Between an incubator's insulated chamber and the mains parts below it lies a horizontal deck, whose upper face is 107 mm above the bench and which is joined to side panels 478 mm apart and to a partition 400 mm behind the cabinet's front, whose lower edge is at 92 mm. It carries a foam slab with the chamber on it, at most (14 kg on trays + 1.5 kg water + 10 kg allowed for the chamber) x 9.81 = 250 N, and should stop the kick panel's top return, which ends 30.5 mm behind the front, from being pushed in. The hatch opening in the right side panel reaches up to 90 mm and must stay free; yearly need is 3,000.

The deck has to carry a spread load of 250 N and shield the mains parts from anything that leaks out of the chamber. It is therefore one sheet without holes, 1 mm DC01 steel, laser cut, folded and powder coated with the welded cabinet. Folding and spot welding alone would still let water through: each corner has an open notch 2.5 mm square, and water would seep down between the spot welds, on the left straight onto the mains inlet in the side panel. After coating and before the foam is laid, silicone sealant closes the four notches, the whole length of the joints with the side panels and the partition, and the lowest 10 mm of the two corners where those meet. It is a neutral-cure grade, which doesn't attack the bare steel between the weld faces. Along the partition it is struck off flush with the deck, so that the foam lies flat. A leak can then run off only at the front edge, about 80 mm ahead of the nearest mains lead.

All four edges are folded down 15 mm. The flanges stiffen the thin sheet and give faces for spot welds at the sides and the partition. Folded down, they leave the top flat for the foam. They end at 92 mm, level with the partition's lower edge, so the rear weld can use the flange's full height. That is also 2 mm above the hatch opening; flanges over 17 mm deep would hang into it.

The front flange stands 31 mm behind the cabinet's front. The kick panel's return can move only 0.5 mm before it meets this flange.

The part in CadQuery (millimetres):

```python
"""Deck."""

import cadquery as cq

SHEET = 1
HALF = 240
INSIDE = HALF - SHEET
FRAME_RETURN = 30
DECK, PARTITION = 107, 400


def channel(width, length, depth, t):
    """Sheet with a flange down each side, bent at an inside radius of one thickness."""
    up = (True, True, False)
    inside = cq.Workplane("XY").box(width - 2 * t, length, depth - t, centered=up).edges("|Y and >Z").fillet(t)
    return cq.Workplane("XY").box(width, length, depth, centered=up).edges("|Y and >Z").fillet(2 * t).cut(inside)


def panel(width, height, depth, t):
    """A sheet by its outside sizes, with a flange down every edge, cut back at the corners."""
    root = 2.5 * t
    sides = channel(width, height - 2 * root, depth, t)
    ends = channel(height, width - 2 * root, depth, t).rotate((0, 0, 0), (0, 0, 1), 90)
    return sides.union(ends)


# after coating, silicone sealant closes the corner notches and the joints at the sides and the rear
deck = panel(2 * INSIDE, PARTITION - FRAME_RETURN - 1, 15, SHEET).translate(
    (0, (FRAME_RETURN + 1 + PARTITION) / 2, DECK - 15))

result = deck
```
